In the folding linkage that lifts a vacuum valve's gate, each of these pins joins an arm to a link and lets them swing by up to about 160°. Measured from the arm's outer face, the arm fills 0 to 6 mm and the link 6.2 to 11.2 mm, both of hardened stainless steel with 10 mm holes; a body wall stands 3.6 mm outside the arm, and the middle plane, behind which an equal linkage stands turned half round, lies 5.2 mm beyond the link. If someone forces a jammed gate, one joint passes up to 12 kN. The pins work dry in high vacuum, are baked at up to 150 °C and must come out for service; yearly need: 1,200.

Stainless pins would tend to seize in stainless holes without grease. Aluminium bronze runs dry on that steel and bears the bake, so the pin is turned from CuAl10 bar.

The shank is 9.95 mm, which leaves 0.05 mm of play in the holes. Forced, it carries 12,000/(π/4 × 9.95²) = 154 MPa in single shear. The joint between arm and link crosses the full shank, well away from the clip groove.

A head of 13 × 1.5 mm holds the arm's side and stays 2.1 mm off the wall. On the other side an E-clip sits in a groove 8 mm in diameter and 1.1 mm wide, and comes off for service. The groove starts 11.4 mm from the head. Arm and link together are 11 mm thick, so 0.4 mm of end play keeps them from binding. The pin ends at 14.3 mm, 2.1 mm short of the middle plane, with a 0.5 mm chamfer to find the holes.

CAD program (FreeCAD, mm):

```python
"""Link pin."""

import FreeCAD as App
import Part
from FreeCAD import Vector

RUN = 0.05
GAP = 0.2
ARM_T = 6
LINK_T = 5
PIN_D, PIN_HEAD_D, PIN_HEAD_T, PIN_END = 10, 13, 1.5, 2.9
CLIP_D = 8
CLIP_GROOVE = 1.1
LINK_GRIP = ARM_T + LINK_T + 2 * GAP


def steps(start, *lengths):
    """A stepped round along z, from start through each (diameter, end)."""
    rounds = []
    for d, end in lengths:
        rounds.append(Part.makeCylinder(d / 2, end - start, Vector(0, 0, start)))
        start = end
    return rounds[0].multiFuse(rounds[1:]).removeSplitter()


def rim(shape, z):
    """The circle at the end of a round piece, at height z."""
    return [e for e in shape.Edges if abs(e.CenterOfMass.z - z) < 1e-4]


grip = LINK_GRIP

p = steps(-PIN_HEAD_T, (PIN_HEAD_D, 0), (PIN_D - RUN, grip), (CLIP_D, grip + CLIP_GROOVE), (PIN_D - RUN, grip + PIN_END))
p = p.makeChamfer(0.5, rim(p, grip + PIN_END))

result = p
Part.show(result)
```
